In a motor-driven artificial hand, five 0.8 mm cords leave the servos nearly level and must be turned down toward the wrist, to slopes of 29, 15, 17, 15 and 18°. Design the piece that holds their ceramic eyelets, each 4 mm across and 5 mm long behind a 5.5 mm flange on the servos' side. With y = 0 in the eyelets' middle plane and +y toward the servos, they sit at x/z = -11.5/54, -6/49.5, 2/54, 10/49.5 and 15.5/54 mm. The piece stands on a bed whose top is at z = 33, whose front edge is at y = -9.5, and which has pilot holes for 2.2 mm screws at x = -21 and 25, y = -6. Servo ears begin at y = 4.2, and the washers on them at y = 3.2. Each cord pulls 106 N in a grip and 318 N at stall. Five are needed a year, for dry indoor use.

The cords leave more steeply than they arrive, so they press the piece down and also tip it toward the servos. At rated pull that tipping force is 106 N × (5 − 4.71, the sum of the cosines), or about 30 N, some 19 mm above the bed. I therefore put the flange on the wrist side: its screws stand 8.5 mm from the rear edge over which the plate would tip.

The plate is 5 mm thick, as long as the eyelets' bodies. Its outline is a hull round all five eyes, so no eye stands alone. Each seat is 4.2 mm, for glue, with 1.2 mm of plastic left round the outer ones.

For five a year it is filament-printed in ABS, solid and lying on its flat rear face. The layers then run parallel to the plate, so the tipping load bends it along the layers and doesn't peel them apart. Only the flange is bent across them: its screws hold at most 30 N × 19 / 8.5, or 67 N, 3.5 mm ahead of the plate. On 7 mm of flange at each screw, 5 mm high, that makes 4 MPa in a grip and 12 at stall, where printed ABS parts at some 15 to 20 across its layers. The cords' downward press, 172 N in a grip and about 2 mm ahead of the rear edge, takes away over half of that, so the flange holds. The eyes also print as true circles, without support.

The part in build123d (millimetres):

```python
"""Front guide. A plate with a liner's seat for each cord, on a screwed flange; y = 0 is its middle plane."""

from build123d import *

MERGE = 1  # a feature reaches so far into the one that carries it
LEAD_IN = 0.4  # chamfer at the mouth of a bore
SMALL_SCREW, LARGE_SCREW = 2.2, 2.9  # pan-head screws for plastics
CLEAR = {SMALL_SCREW: 2.5, LARGE_SCREW: 3.3}
FRONT_BANK = Vector(2, 89, 33)
BED_FRONT = 48
GUIDE_Y, GUIDE_THICK, GUIDE_FEET, GUIDE_FOOT, GUIDE_RIM = 57.5, 5, (-21, 25), (7, 5), 3.3  # foot: wide, high; rim: from an eye's middle
GUIDE_SCREW_Y = BED_FRONT + GUIDE_FOOT[0] / 2  # ahead of the plate, which the cords tip toward the servos
LOW_ROW, HIGH_ROW = 49.5, 54  # the rear servos' cords pass over the front pulleys
GUIDE_EYES = {"Thumb": (-11.5, HIGH_ROW), "Index": (-6, LOW_ROW), "Middle": (2, HIGH_ROW), "Ring": (10, LOW_ROW), "Little": (15.5, HIGH_ROW)}  # x and z
LINER_SEAT = 4.2
UP = (Align.CENTER, Align.CENTER, Align.MIN)


def block(xs, ys, zs):
    """A box between two values on each axis."""
    return Solid.make_box(*(abs(b - a) for a, b in (xs, ys, zs)), Plane((min(xs), min(ys), min(zs))))


def turned(profile):
    """The solid of revolution about z of a profile of (radius, z)."""
    return Solid.revolve(Face(Wire.make_polygon([(r, 0, z) for r, z in profile])), 360, Axis.Z)


def bore(d, start, end, lead=LEAD_IN, beyond=0.5):
    """Cutter for a hole from start to end with a lead-in at each mouth."""
    start, end = Vector(start), Vector(end)
    r, length = d / 2, (end - start).length
    profile = [(0, -beyond), (r + lead, -beyond), (r + lead, 0), (r, lead), (r, length - lead), (r + lead, length), (r + lead, length + beyond), (0, length + beyond)]
    return Plane(start, z_dir=end - start).location * turned(profile)


GUIDE_SCREWS = [(x, GUIDE_SCREW_Y) for x in GUIDE_FEET]
GUIDE_SPAN = (GUIDE_FEET[0] - GUIDE_FOOT[0] / 2, GUIDE_FEET[1] + GUIDE_FOOT[0] / 2)

base, (foot, foot_height), eyes = FRONT_BANK.Z, GUIDE_FOOT, GUIDE_EYES.values()
left, right = GUIDE_FEET[0] + foot / 2 - MERGE, GUIDE_FEET[1] - foot / 2 + MERGE
with BuildPart() as guide:
    with BuildSketch(Plane.XZ):
        Polygon((left, base), (right, base), (right, LOW_ROW - GUIDE_RIM), (left, LOW_ROW - GUIDE_RIM), align=None)
        with Locations(*eyes):
            Circle(GUIDE_RIM)
        make_hull()
    extrude(amount=GUIDE_THICK / 2, both=True)
    add(block(GUIDE_SPAN, (BED_FRONT - GUIDE_Y, GUIDE_THICK / 2), (base, base + foot_height)))
    with Locations(*[(x, y - GUIDE_Y, base) for x, y in GUIDE_SCREWS]):
        Cylinder(CLEAR[SMALL_SCREW] / 2, foot_height, align=UP, mode=Mode.SUBTRACT)
    for x, z in eyes:
        add(bore(LINER_SEAT, (x, -GUIDE_THICK / 2, z), (x, GUIDE_THICK / 2, z), LEAD_IN / 2), mode=Mode.SUBTRACT)

result = guide.part
```
